Three infrared sensor boards look out through the front bumper of a robot vacuum cleaner. Cover their openings with one dark band that lets infrared through and hides the boards.

Datum: the axis of the bumper's curve; heights from the floor. The band lies in a recess whose floor has a radius of 154.2 mm. The recess is 20.3 mm high from z = 29.85, and runs 86.1 degrees to each side of the nose. It is 1.0 mm deep at its lower edge and 0.7 mm at its upper. The openings are 13 mm high, from z = 34, and up to 28 mm wide, at 0 and ±38 degrees.

A rubber strip below, of radius 156.2 mm, meets flat walls first, but chair legs and table edges can strike the band. It is wiped clean now and then. Yearly need: 100,000.

Tinted polycarbonate passes infrared, looks dark and takes knocks without cracking.

Moulding is the obvious process, but the band is 464 mm long and must be under 1 mm thick. Fed at its middle, the plastic would have to flow 232 mm through 0.8 mm, or 290 times the thickness, which is too far. So it is cut from 0.8 mm film on a steel-rule die, as a plain strip 20 mm high.

The strip is then curved hot to a radius of 154.2 mm. Glued in flat, it would keep pulling at its ends. It spans 86 degrees to each side, which leaves about 0.3 mm at each end and 0.15 mm above and below.

Its outer face lies at 155.0 mm: 0.2 mm under the bumper's face at the lower edge and 0.1 mm proud at the upper.

The model, in FreeCAD:

```python
"""Bumper window, about the axis of the bumper's curve, with the nose toward -y. z = 0 is the band's lower edge, 30 mm above the floor."""

import FreeCAD as App
import Part
from FreeCAD import Vector
from math import cos, radians, sin

WINDOW_R = 154.2
WINDOW_T = 0.8
WINDOW_H = 20
WINDOW_SPAN = 86


def polar(r, angle):
    return Vector(r * cos(radians(angle)), r * sin(radians(angle)), 0)


def sector(r0, r1, a0, a1):
    """Part of a ring between two bearings."""
    a0, a1 = a0 - 90, a1 - 90
    middle = (a0 + a1) / 2
    edges = [
        Part.LineSegment(polar(r0, a0), polar(r1, a0)).toShape(),
        Part.Arc(polar(r1, a0), polar(r1, middle), polar(r1, a1)).toShape(),
        Part.LineSegment(polar(r1, a1), polar(r0, a1)).toShape(),
        Part.Arc(polar(r0, a1), polar(r0, middle), polar(r0, a0)).toShape(),
    ]
    return Part.Face(Part.Wire(edges))


window = sector(WINDOW_R, WINDOW_R + WINDOW_T, -WINDOW_SPAN, WINDOW_SPAN).extrude(Vector(0, 0, WINDOW_H))

result = window
Part.show(result)
```
